At each corner of a 1.6 mm circuit board, an M3 x 8 pan-head screw clamps the board to a threaded post below. Design the insulating seat that goes between the screw and the board's top face, and that keeps the metal head from standing proud where cables and tools pass. The head is 5.6 mm across and 2.4 mm high, and under it lies a spring washer 6 mm across and 0.4 mm thick when flat. The board's hole is 3.2 mm, centred 5 mm from two edges, and the seat may not overhang them. At least 3 mm of screw must remain in the post. Clamping force is about 400 N, in dry air at 0 to 50 °C. The yearly need is 8,000.

An insulating cup needed 8,000 times a year is a moulding, here in PA6.

The screw length sets the floor. With 2 mm of floor, 8 - 0.4 - 2 - 1.6 leaves 4.0 mm of thread in the post. The head then ends 4.8 mm above the board, so a 5 mm cup hides it.

The bore is 6.4 mm at the mouth and about 6.3 mm at the floor, enough for the 6 mm washer. The outside is 9.6 mm at the base, which stays 0.2 mm inside the board's edges. That leaves walls of 1.5 to 1.6 mm, close to the floor's thickness, so the part cools evenly. Inside and outside have 1° of draft towards the open end, and the top rim is rounded 0.6 mm.

Under the washer, 400 N on 20 mm² is 20 MPa. Nylon will creep slowly at that stress; the spring washer takes up the slack, at a lower clamping force.

The part in build123d (millimetres):

```python
"""Bush."""

from build123d import *

CORNER_HOLE = 3.2
BUSH_D, BUSH_H, BUSH_BORE, BUSH_FLOOR, DRAFT = 9.6, 5, 6.4, 2, 1


def rod(d, z0, z1, at=((0, 0),), mode=Mode.ADD):
    with Locations(*[(x, y, (z0 + z1) / 2) for x, y in at]):
        Cylinder(d / 2, z1 - z0, mode=mode)


with BuildPart() as bush:
    with BuildSketch():
        Circle(BUSH_D / 2)
    extrude(amount=BUSH_H, taper=DRAFT)
    fillet(bush.edges().sort_by(Axis.Z)[-1], 0.6)
    with BuildSketch(Plane.XY.offset(BUSH_H)):
        Circle(BUSH_BORE / 2)
    extrude(amount=BUSH_FLOOR - BUSH_H, taper=DRAFT, mode=Mode.SUBTRACT)
    rod(CORNER_HOLE, 0, BUSH_FLOOR, mode=Mode.SUBTRACT)

result = bush.part
```
